The pump of a pool robot stands upright in the middle of the body and throws water out of the top. Design its propeller. Heights are from the shoulder of the motor shaft.

- Shaft: 6 mm in diameter above the shoulder, 18 mm long, with a flat 2.5 mm from the axis and an M3 thread in its end.
- Motor: 2,800 rpm, anticlockwise seen from above, 0.27 N m, limited to 0.3.
- Duct: bore 70.8 mm at height 1, narrowing evenly to 70 mm at 26; above that it closes toward the outlet.
- Flow wanted: about 20 m³/h, upward.
- Fine sand and bits of leaf get past the filters.
- Pool water, chlorinated or salt.
- 12,000 a year.

20 m³/h through the swept ring of about 3,450 mm² is 1.6 m/s. A lead of 56 mm at 2,800 rpm would give 2.6 m/s without slip, so there is a fair margin for losses.

There are three blades, each sweeping 84 degrees while it rises 13 mm. They leave gaps between them seen from above, so a plain two-plate mould parted along the blades can form them. On the hub the parting line climbs with the blades, between heights of about 5.5 and 14.5 mm. So the hub is straight from 5 to 15, and tapers 0.6 degrees from there to both ends. With one taper over its whole height, its foot would be up to 0.15 mm a side too wide to leave the lower half, which shapes the hub under the blades; two tapers that met at mid-height would still catch by 0.05 mm. The straight part has no draft, so its steel must be polished along the draw; the plastic shrinks away from it. The blades are left-handed, to lift water when turning anticlockwise.

The material is PP with 30% glass: stiff, and untouched by pool water. Measured along the axis, each blade thins from 4 mm at the root, where it is bent most, to 2.2 at the tip. The tips reach 33.8 mm, which leaves 1.2 mm or more to the duct for sand.

The 13 mm hub is 20 mm high. Its bore has a flat that takes the torque, and a 2 mm roof with a 3.3 mm hole for the M3 screw.

The part in build123d (millimetres):

```python
"""Propeller."""

import math
from build123d import *

DUCT_D = 70


def at(axis, u, v, w):
    """The point with u, v across an axis and w along it."""
    return {"X": (w, u, v), "Y": (u, w, v), "Z": (u, v, w)}[axis]


def rect(u0, u1, v0, v1, r=0):
    return [(u0, v0, r), (u1, v0, r), (u1, v1, r), (u0, v1, r)]


def corners(points):
    """Each corner (u, v, radius) with the directions that lead in and out, and how far the outline turns there."""
    for a, b, c in zip([points[-1], *points], points, [*points[1:], points[0]]):
        p, q = Vector(b[0] - a[0], b[1] - a[1]).normalized(), Vector(c[0] - b[0], c[1] - b[1]).normalized()
        yield Vector(b[0], b[1]), (b[2] if len(b) > 2 else 0), p, q, math.atan2(p.cross(q).Z, p.dot(q))


def grown(points, by):
    """The outline moved outward."""
    way, out = math.copysign(1, sum(c[4] for c in corners(points))), []
    for b, r, p, q, turn in corners(points):
        m = b + Vector(p.Y + q.Y, -p.X - q.X) * (way * by / (1 + p.dot(q)))
        out.append((m.X, m.Y, r and max(r + by * way * math.copysign(1, turn), 0.2)))
    return out


def sketch(shape, axis="Z", w=0, by=0):
    """A face square to an axis at w: a circle (u, v, diameter) or an outline of corners (u, v, radius), grown by some amount."""
    if isinstance(shape, tuple):
        return Face(Wire.make_circle(shape[2] / 2 + by, Plane(at(axis, shape[0], shape[1], w), at(axis, 0.6, 0.8, 0), at(axis, 0, 0, 1))))
    put, ends, edges = lambda p: Vector(at(axis, p.X, p.Y, w)), [], []
    for b, r, p, q, turn in corners(grown(shape, by) if by else shape):
        t = r * math.tan(abs(turn) / 2)
        ends.append((put(b - p * t), t > 1e-6 and put(b + (q - p).normalized() * (r / math.cos(turn / 2) - r)), put(b + q * t)))
    for (a, m, b), (c, _, _) in zip(ends, [*ends[1:], ends[0]]):
        edges += [Edge.make_three_point_arc(a, m, b)] if m else []
        edges += [Edge.make_line(b, c)] if (c - b).length > 1e-5 else []
    return Face(Wire(edges))


def pad(shape, axis, a, b, draft=0.0, by=0.0):
    """The sketch extruded from a to b; it narrows toward b by the draft in degrees."""
    first = sketch(shape, axis, a, by)
    if not draft:
        return extrude(first, amount=abs(b - a), dir=at(axis, 0, 0, math.copysign(1, b - a)), mode=Mode.PRIVATE).solid()
    last = sketch(shape, axis, b, by - abs(b - a) * math.tan(math.radians(draft)))
    return Solid.make_loft([first.outer_wire(), last.outer_wire()], ruled=True)


def cut(*tools):
    add(tools, mode=Mode.SUBTRACT)


def common(a, b):
    return Compound((a & b).solids())


def polar(r, degrees, u=0, v=0):
    return u + r * math.cos(math.radians(degrees)), v + r * math.sin(math.radians(degrees))


def d_shaft(d, flat, axis, a, b):
    """The bore for a shaft with a flat on its +x side; it widens toward b."""
    return common(pad((0, 0, d), axis, a, b, -0.55), pad(rect(-d, flat, -d, d), axis, a, b, -0.55))


BLADES, BLADE_SWEEP, BLADE_RISE, PROPELLER_H = 3, 84, 13, 20
BLADE_ROOT, BLADE_TIP = (5, 4), (DUCT_D / 2 - 1.2, 2.2)  # radius, and thickness along the axis
HUB_D, HUB_LOW, HUB_HIGH = 13, 5, 15  # the mould's parting line climbs the hub between these heights


def blade_section(turn):
    """A blade's section through the axis. It thickens toward the root, where the blade stands steepest and is bent most."""
    z = PROPELLER_H / 2 - turn * BLADE_RISE / BLADE_SWEEP
    return Wire.make_polygon([(*polar(r, turn), z + way * thick / 2) for (r, thick), way in ((BLADE_ROOT, -1), (BLADE_TIP, -1), (BLADE_TIP, 1), (BLADE_ROOT, 1))])


with BuildPart() as propeller:
    # The hub is straight where the parting line runs, and tapers from there to both ends
    add([pad((0, 0, HUB_D), "Z", HUB_LOW, HUB_HIGH), pad((0, 0, HUB_D), "Z", HUB_LOW, 0, 0.6), pad((0, 0, HUB_D), "Z", HUB_HIGH, PROPELLER_H, 0.6)])
    blade = Solid.make_loft([blade_section(BLADE_SWEEP * k / 6) for k in range(-3, 4)])
    add([blade.rotate(Axis.Z, 360 * k / BLADES) for k in range(BLADES)])
    cut(d_shaft(6.02, 2.51, "Z", PROPELLER_H - 2, -1), pad((0, 0, 3.3), "Z", 0, 30))

result = propeller.part
```
